Two uprights, one in the front frame and one in the rear, divide the control cabinet of a wafer furnace; each stands between a sill whose top is 98.1 mm above the floor and a 38.1 mm square header whose underside is at 1,210.4 mm. The front one carries a 7 kg door, 476 mm wide, on one flank and a 3 kg door on the other, both flush with its face, with their edges 58.8 mm apart and a 4 mm gap for the hinges at each; rails for covers and a shelf also end against it. The rear one backs the cabinet's sheet wall, and both help the headers to carry a gas cabinet of about 170 kg, indoors in a clean room; 300 are needed a year.

The brief asks for a post that carries two doors and props a header. I saw it from rectangular steel tube, which welds to the frame and is powder coated with it.

- **Width:** the door edges are 58.8 mm apart and each hinge gap takes 4 mm, which leaves 50.8 mm.
- **Depth:** 38.1 mm, the same as the header above.
- **Length:** 1,112.3 mm, cut square to fit between sill and header.
- **Wall:** 2.5 mm. The section has about 414 mm² of steel, so even the whole gas cabinet on one post gives 170 x 9.81/414 = 4 MPa. The large door adds 7 x 9.81 x 0.24 = 16 N m, about 3 MPa on a section modulus of 4,900 mm³.

A closed section also resists the twist of an open door. Hinges and rails are welded on, so the post needs no threads, no thicker wall and no holes. Front and rear posts are the same piece.

CAD program (build123d, mm):

```python
"""Control mullion."""

from typing import NamedTuple
from build123d import *

CUT = Mode.SUBTRACT
PITCH = {2.5: 0.45, 3: 0.5, 4: 0.7, 5: 0.8, 6: 1, 8: 1.25, 10: 1.5, 12: 1.75}  # ISO coarse threads


class Room(NamedTuple):
    """The box that a piece or a feature fills. A piece's origin is the low corner of its room."""
    x0: float
    x1: float
    y0: float
    y1: float
    z0: float
    z1: float

    @property
    def at(self):
        return Pos(self.x0, self.y0, self.z0)

    @property
    def size(self):
        return (self.x1 - self.x0, self.y1 - self.y0, self.z1 - self.z0)

    @property
    def mid(self):
        return Vector(self.x0 + self.x1, self.y0 + self.y1, self.z0 + self.z1) / 2

    def grown(self, x=0, y=0, z=0):
        return Room(self.x0 - x, self.x1 + x, self.y0 - y, self.y1 + y, self.z0 - z, self.z1 + z)

    def but(self, **faces):
        return self._replace(**faces)


def pair(middle, apart):
    return (middle - apart / 2, middle + apart / 2)


SKIN = 1.52
TAPPED_WALL = 5  # of the hollow sections that take screws
WIDTH = 1500
DEPTH = 600  # of the utility unit
BASE_Z = 60
SPLIT_Z = 1250
X0, X1 = pair(0, WIDTH)
POST, RAIL, WALL = 50.8, 38.1, 2.5  # posts 50.8 x 38.1, rails 38.1 square
BAY_X1 = 164
RACK_X0 = BAY_X1 + POST
CONTROL_TOP = Room(X0, X1, 0, DEPTH, SPLIT_Z - SKIN, SPLIT_Z)
SILL_Z = BASE_Z + RAIL
HEAD_Z = CONTROL_TOP.z0 - RAIL
CONTROL_MULLION = Room(BAY_X1, RACK_X0, 0, RAIL, SILL_Z, HEAD_Z)


def datum(room):
    """Features are placed by the layout's sizes, while the piece keeps its origin at its own corner."""
    return Locations(room.at.inverse())


def section_plane(axis, at):
    """The sketch plane across an axis; its own axes are the next two (x: y, z; y: z, x; z: x, y)."""
    return {"x": Plane.YZ, "y": Plane.ZX, "z": Plane.XY}[axis].offset(at)


def block(room, mode=Mode.ADD, r=0, axis="z"):
    """A block or a pocket, with the edges along the axis rounded by r."""
    k = "xyz".index(axis)
    u, v, mid = (k + 1) % 3, (k + 2) % 3, tuple(room.mid)
    with BuildPart(mode=Mode.PRIVATE) as feature:
        with BuildSketch(section_plane(axis, room[2 * k])), Locations((mid[u], mid[v])):
            RectangleRounded(room.size[u], room.size[v], r) if r else Rectangle(room.size[u], room.size[v])
        extrude(amount=room.size[k])
    add(feature.part, mode=mode)


def barrel(d, z0, z1, *places, mode=Mode.ADD):
    """A cylinder along the z axis of each place."""
    with Locations(*[place * Pos(Z=(z0 + z1) / 2) for place in places or [Pos()]]):
        Cylinder(d / 2, abs(z1 - z0), mode=mode)


def bore(d, z0, z1, *places):
    barrel(d, z0, z1, *places, mode=CUT)


def tapped(*patterns, through=0):
    """Tapped holes: the thread runs two pitches past the screw's tip and the drill two more, or both go through so thick a wall."""
    for s in patterns:
        end = s.grip + through if through else s.length + 2 * PITCH[s.m]
        bore(s.m, -end, -s.grip, *s.places)
        if not through:
            bore(round(s.m - PITCH[s.m], 1), -end - 2 * PITCH[s.m], -end, *s.places)


def box_tube(room, wall, corner=0):
    """A length of hollow section along the room's longest side."""
    axis = "xyz"[room.size.index(max(room.size))]
    block(room, r=corner or wall, axis=axis)
    block(room.grown(*(0 if a == axis else -wall for a in "xyz")), CUT)


def frame_member(room, wall, *patterns):
    """A sawn hollow section; one that is tapped for screws is cold-drawn, with a thick wall and the same corners."""
    with BuildPart() as member, datum(room):
        box_tube(room, TAPPED_WALL if patterns else wall, wall)
        tapped(*patterns, through=TAPPED_WALL)
    return member.part


result = frame_member(CONTROL_MULLION, WALL)
```
